A clockwork figure's brush arm is rocked by a pin that circles in a wire loop on the arm. This part holds that pin on the end of the crankshaft.

Distances run outward from the motor plate's outer face:
- The shaft's end starts at 0.15 mm. It is knurled, 1.7 mm in diameter and 1.9 mm long, with one flat 0.5 mm from its axis. The pin must stand on the side that the flat faces.
- The loop is 1.5 mm wire with its middle at 3.8 mm. The slot is 2.2 mm wide.
- The figure's shell begins at 8 mm.

The arm pivots 12.1 mm from the crankshaft and must swing 30° in all.

Loads: 5.3 N·mm from the spring, and about 20 N on the pin if someone forces the figure's head. It makes about three turns a second, oiled. 30,000 a year.

Half the swing is 15°, so the throw is 12.1 × sin 15° = 3.1 mm. That puts the pin across the edge of a compact 5.6 mm hub, so a short lobe carries it.

Hub, pin and D-shaped socket come out of one zinc casting. A steel pin would be a second piece, and strength doesn't call for it: 20 N acts 1.15 mm from the crank's face, and 23 N·mm on a 1.9 mm pin is 34 MPa.

The pin has 0.3 mm of play in the slot. It is 2.7 mm long and reaches 0.8 mm past the wire, so the loop can't slip off when shaft and arm float sideways. Its tip is chamfered to enter the loop.

The socket is 0.04 mm smaller than the shaft's end and is pressed on. Its flat sets the pin's direction without a jig. The body is 2.5 mm thick, which leaves a 0.6 mm floor over the shaft's end.

The model, in build123d:

```python
"""Long crank. Z runs outward along the shaft's axis, from the crank's inner face, which lies 0.15 mm off the motor plate."""

from build123d import *

PRESS = 0.04
LEAD = 0.3
PIN_D = 1.9
THROW = {-1: 3.1, 1: 1.65}
CRANK_R, CRANK_T, CRANK_HOLE, CRANK_PIN_L = 2.8, 2.5, 1.9, 2.7
CRANK_SEAT_D, CRANK_FLAT = 1.7, 0.5  # the shaft's knurled end: its diameter, and how far its flat lies from the axis
UP = (Align.CENTER, Align.CENTER, Align.MIN)


def flatted(d, flat, turn=0):
    """A round with one flat, which faces +x before it is turned."""
    with BuildSketch() as section:
        Circle(d / 2)
        with Locations(Rot(0, 0, turn) * Pos(flat, 0)):
            Rectangle(d, d, align=(Align.MIN, Align.CENTER), mode=Mode.SUBTRACT)
    return section.face()


side = -1

socket = flatted(CRANK_SEAT_D - PRESS, CRANK_FLAT - PRESS / 2)
with BuildPart() as crank:
    with BuildSketch():
        Circle(CRANK_R)
        if THROW[side] + PIN_D / 2 > CRANK_R:
            SlotCenterPoint((THROW[side] / 2, 0), (THROW[side], 0), PIN_D + 1)
    extrude(amount=CRANK_T)
    with Locations((THROW[side], 0, CRANK_T)):
        Cylinder(PIN_D / 2, CRANK_PIN_L, align=UP)
    chamfer(edges().sort_by(Axis.Z)[-1], LEAD)
    extrude(socket, CRANK_HOLE, dir=(0, 0, 1), mode=Mode.SUBTRACT)
    chamfer(faces().sort_by(Axis.Z)[0].inner_wires()[0].edges(), LEAD / 2)

result = crank.part
```
